Grease must stay inside the gear room of a robot's wrist, where a cap closes on the housing. The cap bears on a 90 mm bearing ring, so a gap of 0.8 mm remains between the two machined faces, 128 × 108 mm, and this part has to fill it. Measured from the bearing's centre, the gap also surrounds a 30 mm shaft bore at x −42, y 0. Four M5 screws at ±46, ±33 mm hold the cap, and their force is needed on the bearing. The fitter places the part on an upright face. 1,000 a year.

The part must seal without taking much of the screws' force from the bearing. So it is a band only 4 mm wide, not a full sheet. It is 1 mm thick, and the 0.8 mm gap squeezes it by 20%. But this gap is what remains of the ring's 13 mm beyond its two seats, 3 mm deep in the housing and 9.2 mm deep in the cap. Their general tolerance, ISO 2768-m, lets these depths vary by 0.1 and 0.2 mm, so the gap can reach 1.1 mm, and the band then leaks. So the designers of the housing and the cap are asked to hold their depths to ±0.05 mm each, which keeps the gap to 0.9 mm at most. The sheet is measured before it is cut, and used only if it is 1 to 1.1 mm thick. The squeeze is then at least 10%. The housing and the cap still lack this limit on their depths, and until they have it, the band can leak.

The band follows one outline round both openings: a 92 mm circle round the bearing, which clears the ring by 1 mm, joined to a 32 mm circle round the shaft's bore. Grease can pass between the two inside it, but not out.

On the upright face the band hangs on the bearing's ring, which stands 10 mm out of the housing, but a loose band could turn there and uncover the shaft's bore. Two ears with 5.5 mm holes hold it in place on the screws at x −46, beside the shaft's bore.

NBR resists grease. It is laser cut from sheet, so the odd outline needs no die.

CAD program (FreeCAD, mm):

```python
"""Cap gasket. A narrow band round the bearing and the twist shaft's bore, with ears on two screws."""

import FreeCAD as App
import Part
from FreeCAD import Vector

CLEARANCE = {3: 3.4, 4: 4.5, 5: 5.5, 6: 6.6, 8: 9, 10: 11, 12: 13.5}  # ISO 273 medium


def corners(length, width, x=0, y=0):
    return [(x + i * length / 2, y + j * width / 2) for i, j in ((1, 1), (-1, 1), (-1, -1), (1, -1))]


def circles(d, points=((0, 0),), seam=0):
    """Discs as thick as the gasket; seam is the angle of their seam lines."""
    return [
        Part.makeCylinder(d / 2, CAP_GASKET, Vector(x, y, 0)).rotated(Vector(x, y, 0), Vector(0, 0, 1), seam)
        for x, y in points
    ]


def slab(discs):
    return discs[0].multiFuse(discs[1:]).removeSplitter()


TWIST_MODULE, TWIST_PINION, TWIST_WHEEL = 1, 19, 65
COLUMN_Y = TWIST_MODULE * (TWIST_PINION + TWIST_WHEEL) / 2
FLANGE_BEARING_OUTSIDE = 90
CARTRIDGE_D = 30
CAP_BOLT_POINTS, CAP_BOLT_SIZE = corners(92, 66), 5
CAP_GASKET = 1  # use sheet of 1 to 1.1, for a gap of 0.9 at most

ears, shaft = [p for p in CAP_BOLT_POINTS if p[0] < 0], [(-COLUMN_Y, 0)]

# the bearing's seam lies inside the shaft's circle, where it vanishes
gasket = slab(circles(FLANGE_BEARING_OUTSIDE + 10, seam=180) + circles(CARTRIDGE_D + 10, shaft) + circles(18, ears))
gasket = gasket.cut(
    slab(circles(FLANGE_BEARING_OUTSIDE + 2, seam=180) + circles(CARTRIDGE_D + 2, shaft))
)
for hole in circles(CLEARANCE[CAP_BOLT_SIZE], ears):
    gasket = gasket.cut(hole)

result = gasket.removeSplitter()
Part.show(result)
```
